We need 100 shafts a year on which a chromatography column, carried in front of a post, turns right over by hand. Taking the front face of the front bush as zero, two flanged acetal bushes reach 89 mm back and have a bore of 24.9 mm once fitted, and a washer 32 mm across with an M8 screw that reaches 13 mm in holds the shaft from behind; ahead of zero come a 316L locking disc, 10 mm thick with a 32 mm bore, and a 316L box section whose rear face is at 40 mm, 30 mm deep with 24 mm holes through both walls. The full column bends the shaft with 69 N m at the front bush, a push on the locked column twists it with 27 N m between disc and box section, and salt buffer may drip on it.

The shaft overhangs, so bending at the front bush decides its strength. At 24.8 mm the journal sees 69 N m / 1,497 mm³ = 46 MPa, well inside what 316L bears. It is turned from that steel because disc and box section are welded to it and salt reaches it.

The journal is 89.3 mm long, 0.3 mm more than the bushes. The washer clamps on its end, so the screw can be tight while the shaft still turns.

In front, a 31.9 mm seat takes the disc, which slides on over the journal and stops against a 42 mm hub. The seat's rear shoulder runs on the bush flange and takes thrust. The hub is 30 mm long and fills the space to the box section, with a broad shoulder for it to sit square on. A 23.9 mm spigot then passes through both of its walls, so each can be welded.

The M8 thread is 16 mm deep, so the screw can't bottom.

The part in CadQuery (millimetres):

```python
"""Pivot shaft."""

import cadquery as cq

DISC_T = 10
HUB_D = 42
HUB_L = 30
SLEEVE_L = 85
JOURNAL_D = 25
JOURNAL_PLAY = 0.2
END_PLAY = 0.3
BUSH_RIM_T = 2
SEAT_D = 32
SPIGOT_D = 24
WELD_PLAY = 0.1
SHAFT_TAP, SHAFT_DRILL = 16, 20
JOURNAL_L = SLEEVE_L + 2 * BUSH_RIM_T + END_PLAY
CARRIER_D = 30

result = (
    cq.Workplane("XY")
    .circle((JOURNAL_D - JOURNAL_PLAY) / 2)
    .extrude(-JOURNAL_L)
    .faces(">Z")
    .workplane()
    .circle((SEAT_D - WELD_PLAY) / 2)
    .extrude(DISC_T)
    .faces(">Z")
    .workplane()
    .circle(HUB_D / 2)
    .extrude(HUB_L)
    .faces(">Z")
    .workplane()
    .circle((SPIGOT_D - WELD_PLAY) / 2)
    .extrude(CARRIER_D)
    .faces("<Z or >Z")
    .edges()
    .chamfer(1)
    .faces("<Z")
    .workplane()
    .cboreHole(6.8, 8, SHAFT_TAP, SHAFT_DRILL)  # M8
)
```
